This ring carries a shaft's radial load and one-way thrust into a machine. Datum: its front face, pressed by a cover with a 55 mm bore. The housing face lies at 4.3 mm; its bore is 60 mm K6.

- Cover tabs, 3 mm wide with 1 mm corners, stop creep: pairs at ±10.5° about each quarter, 2.5 mm long, reaching in to radius 30.3 mm. A 1.5 mm pin at 0°, radius 31.25 mm, marks the loaded side.
- Forty 2.5 x 9.8 mm needles, circle 51.5 mm, centred at 9.5 mm, enter from behind. Their cage starts at 3 mm and needs a stop.
- A 48.96 mm sleeve enters from the front. Its 52.8 mm lip ends at 0.8 mm and may move back 0.3 mm.
- Sixty-two 2 mm balls, circle 56 mm, at 16.7 mm, press outward and forward, 70° from radial. Their cage starts at 16.18 mm.
- Oil: housing groove at 9.5 mm.

Static loads, each alone: 37 kN radial, 10 kN thrust. Yearly: 10,000.

Needles and balls both run directly on this ring, so it is 100Cr6, turned from tube, hardened to 61 HRC and ground.

A 62.5 x 4.3 mm collar fills the space between cover and housing and passes the thrust to the cover. Its eight notches are 3.2 mm wide, 2.7 mm long and 1.1 mm deep, with 0.9 mm corners that a small cutter can leave. A 1.6 mm slot takes the pin.

The needle track is 54 mm across and open to the rear, so the needle set slides in. In front a 1.7 mm rib, 49.6 mm in bore, stops the cage after 0.2 mm and the sleeve's lip after 0.3 mm.

The ball groove has a 1.08 mm radius and a shoulder only on the outside, where the balls press; inside it runs out flat for the wheel. Reliefs 1.1 mm wide and 0.3 mm deep let the wheel finish the track and seat up to their shoulders. The 1.5 mm oil hole lies at 180°, away from the load.

The model, in OpenSCAD:

```openscad
// Outer ring.

$fn = 192;
eps = 0.01;

NEEDLE_D = 2.5;
NEEDLE_CIRCLE = 51.5;
NEEDLE_Z = 9.5;
WINDOW_L = 10;
END_RING_W = 1.5;
CAGE_FLOAT = 0.2;
NEEDLE_CAGE_Z = NEEDLE_Z - WINDOW_L / 2 - END_RING_W;
BALL_D = 2;
BALL_CIRCLE = 56;
BALL_Z = 16.7;
GROOVE_R = 1.08;
GROOVE_DEPTH = 0.3;
CONTACT_ANGLE = 70;  // from radial; the balls press outward and forward
GROOVE_SHIFT = (BALL_D / 2 - GROOVE_R) * [cos(CONTACT_ANGLE), -sin(CONTACT_ANGLE)];  // ball's centre to groove's centre
RACE_GAP = BALL_D - 2 * GROOVE_DEPTH;
SEAT_D = 60;  // tolerance to ISO 492, for a K6 housing
SEAT_END = 14;
COLLAR_D = 62.5;
COLLAR_W = 4.3;
NOSE_D = 57.9;
NOSE_FILLET = 0.5;
RING_W = BALL_Z - RACE_GAP / 2;
MOUTH_D = 54;
MOUTH_DEPTH = 1.1;
MOUTH_FILLET = 0.5;
RELIEF_W = 1.1;
RELIEF_DEPTH = 0.3;
EDGE = 0.2;
RIB_D = 49.6;
RIB_END = NEEDLE_CAGE_Z - CAGE_FLOAT;
TRACK_D = NEEDLE_CIRCLE + NEEDLE_D;
RING_GROOVE = [BALL_CIRCLE / 2, BALL_Z] + GROOVE_SHIFT;
RING_FLOOR = RING_GROOVE[1] - GROOVE_R;
NOTCH_W = 3.2;
NOTCH_L = 2.7;
NOTCH_DEPTH = 1.1;
NOTCH_R = 0.9;
NOTCH_PAIRS = 4;
NOTCH_SPREAD = 10.5;
NOTCH_ANGLES = [for (i = [0 : NOTCH_PAIRS - 1], side = [-1, 1]) 360 / NOTCH_PAIRS * i + side * NOTCH_SPREAD];
SLOT_W = 1.6;
OIL_HOLE_D = 1.5;  // opposite the index slot, under an oil groove in the housing
OIL_HOLE_Z = NEEDLE_Z;

// Half section of a plain ring.
module band(bore, outside, start, end) {
    translate([bore / 2, start]) square([(outside - bore) / 2, end - start]);
}

// Fills an inner corner of the half section; at angle 0 it opens outward and up.
module corner_fillet(d, z, r, angle) {
    translate([d / 2, z]) rotate(angle) difference() {
        translate([-eps, -eps]) square(r + eps);
        translate([r, r]) circle(r);
    }
}

module section() {
    difference() {
        union() {
            band(RIB_D, COLLAR_D, 0, COLLAR_W);
            band(RIB_D, SEAT_D, 0, SEAT_END);
            band(RIB_D, NOSE_D, 0, RING_W);
        }
        // Mouth for the sleeve's lip
        band(0, MOUTH_D, -eps, MOUTH_DEPTH);
        // Needle track, open to the rear, with a grinding relief beside the rib
        band(0, TRACK_D, RIB_END, RING_W + eps);
        band(0, TRACK_D + 2 * RELIEF_DEPTH, RIB_END, RIB_END + RELIEF_W);
        // Grinding relief behind the collar
        band(SEAT_D - 2 * RELIEF_DEPTH, SEAT_D + 2 * eps, COLLAR_W, COLLAR_W + RELIEF_W);
        // Ball groove with its shoulder outside; its floor runs out flat to the bore
        translate(RING_GROOVE) circle(GROOVE_R);
        band(0, 2 * RING_GROOVE[0], RING_FLOOR, RING_W + eps);
        // Chamfers
        for (p = [[COLLAR_D, 0], [COLLAR_D, COLLAR_W], [SEAT_D, SEAT_END], [MOUTH_D, 0], [TRACK_D, RING_FLOOR]])
            translate([p[0] / 2, p[1]]) circle(EDGE, $fn = 4);
    }
    corner_fillet(MOUTH_D, MOUTH_DEPTH, MOUTH_FILLET, 180);
    corner_fillet(NOSE_D, SEAT_END, NOSE_FILLET, 0);
}

difference() {
    rotate_extrude() section();
    // Notches for locking tabs
    for (angle = NOTCH_ANGLES)
        rotate(angle) translate([COLLAR_D / 2, 0, -eps])
            linear_extrude(NOTCH_L + eps)
                offset(r = NOTCH_R)
                    square([2 * (NOTCH_DEPTH - NOTCH_R), NOTCH_W - 2 * NOTCH_R], center = true);
    // Index slot
    translate([COLLAR_D / 2, 0, -eps]) cylinder(d = SLOT_W, h = COLLAR_W + 2 * eps);
    // Oil hole
    translate([-SEAT_D / 2 - eps, 0, OIL_HOLE_Z]) rotate([0, 90, 0])
        cylinder(d = OIL_HOLE_D, h = (SEAT_D - RIB_D) / 2 + eps);
}
```
